Three motor leads, each 1.7 mm thick, lie side by side on top of a quadcopter's arm and need shielding from propeller debris and branches. The arm is 5.5 mm thick. Measured from the motor's axis, it is about 16 mm wide at 12 mm, 9 mm at 24 mm and 11 mm at 68 mm, and all four arms are alike over this stretch. The leads leave the motor about 4 mm above the arm and drop onto it. The motor's fixed base has a radius of 10.5 mm, and its spinning bell, of 14.3 mm radius, starts 6.3 mm above the arm. The arm can't be drilled there. The shield must come off in the field without disturbing the leads. Yearly need: 8,000.

A thin, tapering channel at 8,000 a year is a moulding job, and PA6 is tough at a wall of 0.8 mm.

The cover runs from 12 to 68 mm from the motor's axis. Skirts 4.7 mm deep straddle the arm with 0.1 mm of play. Because the arm widens at the motor, they also stop the cover from sliding outward into it. A band of cloth tape round both holds it down. With the tape cut, the cover slips 2 mm inward from under the bell and lifts off the leads. The skirts end 0.8 mm above the arm's underside.

The tunnel is 6.7 to 6.9 mm wide inside at its foot, for leads that take 5.2 mm. It is 2.2 mm high inside at the inner end and 4.2 mm at the motor, where the leads come down. Outside it is 5 mm high there, which leaves 1.3 mm under the spinning bell. Its open ends slope by 5 degrees, so that the two mould halves can shut against each other without a slide.

CAD program (build123d, mm):

```python
"""Wire cover."""

import math
from build123d import *

DRAFT, SHUT_OFF = 1, 5
ARM_HEAD = [(17.6, 4.3, 3), (7, 10.9, 2.5), (0, 9, 6), (-7, 11.2, 2)]
ARM_NECK = (-18, 4.4, 20)
FRONT_SHANK = [(-71, 5.6, 30), (-81, 8.4, 4)]
COVER_IN, COVER_OUT = -68, -12
COVER_WALL, COVER_PLAY, COVER_SKIRT = 0.8, 0.1, 4.7
TUNNEL_FOOT, TUNNEL_TOP, TUNNEL_H_IN, TUNNEL_H_OUT = 8.6, 7.2, 3, 5
BELL_D = 28.5


def tan(degrees):
    return math.tan(math.radians(degrees))


def across(corners):
    """The corners on the other side of an arm's axis, in running order."""
    return [(u, -v, r) for u, v, r in reversed(corners)]


def outline(corners):
    """A face through the corners, each rounded by its own radius."""
    points = [Vector(x, y) for x, y, _ in corners]
    edges, ends = [], []
    for k, (point, (_, _, radius)) in enumerate(zip(points, corners)):
        back, ahead = (points[k - 1] - point).normalized(), (points[(k + 1) % len(points)] - point).normalized()
        half = math.acos(back.dot(ahead)) / 2
        run = radius / math.tan(half)
        ends.append((point + back * run, point + ahead * run))
        if radius:
            edges.append(Edge.make_three_point_arc(ends[-1][0], point + (back + ahead).normalized() * (radius / math.sin(half) - radius), ends[-1][1]))
    for k in range(len(points)):
        start, end = ends[k - 1][1], ends[k][0]
        assert (end - start).dot(points[k] - points[k - 1]) > 0, f"the radii at {corners[k - 1]} and {corners[k]} overlap"
        edges.append(Edge.make_line(start, end))
    face = Face(Wire(edges))
    return face if face.normal_at().Z > 0 else -face


def arm_half_width(u):
    """Half the arm's width between its shank and its head, corner radii aside."""
    (u0, v0, _), (u1, v1, _) = ARM_NECK, FRONT_SHANK[0] if u < ARM_NECK[0] else ARM_HEAD[-1]
    return v0 + (v1 - v0) * (u - u0) / (u1 - u0)


def tunnel_height(u):
    return TUNNEL_H_IN + (TUNNEL_H_OUT - TUNNEL_H_IN) * (u - COVER_IN) / (COVER_OUT - COVER_IN)


def cover_form(inset):
    """The wire cover's outside (inset 0) or the room under it (inset one wall); z = 0 is the top of the arm."""
    start, end = COVER_IN - 1 - inset, COVER_OUT + 1 + inset
    grow = COVER_PLAY + COVER_WALL - inset + COVER_SKIRT * tan(DRAFT)
    neck_u, neck_v, neck_r = ARM_NECK
    side = [(end, arm_half_width(end) + 1.2 * grow, 0), (neck_u - 0.3 * grow, neck_v + grow, neck_r - grow), (start, arm_half_width(start) + grow, 0)]
    with BuildPart() as form:
        extrude(Pos(0, 0, -COVER_SKIRT) * outline(side + across(side)), COVER_SKIRT + COVER_WALL - inset, taper=DRAFT)
        for u in (start + 0.5, end - 0.5):
            foot, top, high = TUNNEL_FOOT / 2 - inset, TUNNEL_TOP / 2 - inset, tunnel_height(u) - inset
            with BuildSketch(Plane.YZ.offset(u)):
                add(outline([(foot, -0.5, 0), (top, high, 1.2 - inset), (-top, high, 1.2 - inset), (-foot, -0.5, 0)]))
        loft(ruled=True)
    return form.part


def cover_body():
    """The wire cover before it is hollowed, with its ends sloped for the mould."""
    lean = (COVER_SKIRT + TUNNEL_H_OUT + 1) * tan(SHUT_OFF)
    ends = [(COVER_IN - 0.4, -COVER_SKIRT, 0), (COVER_OUT + 0.4, -COVER_SKIRT, 0), (COVER_OUT + 0.4 - lean, TUNNEL_H_OUT + 1, 0), (COVER_IN - 0.4 + lean, TUNNEL_H_OUT + 1, 0)]
    with BuildPart() as cover:
        add(cover_form(0))
        extrude(Plane.XZ * outline(ends), BELL_D / 2, both=True, mode=Mode.INTERSECT)
    return cover.part


with BuildPart() as cover:
    add(cover_body())
    add(cover_form(COVER_WALL), mode=Mode.SUBTRACT)

result = cover.part
```
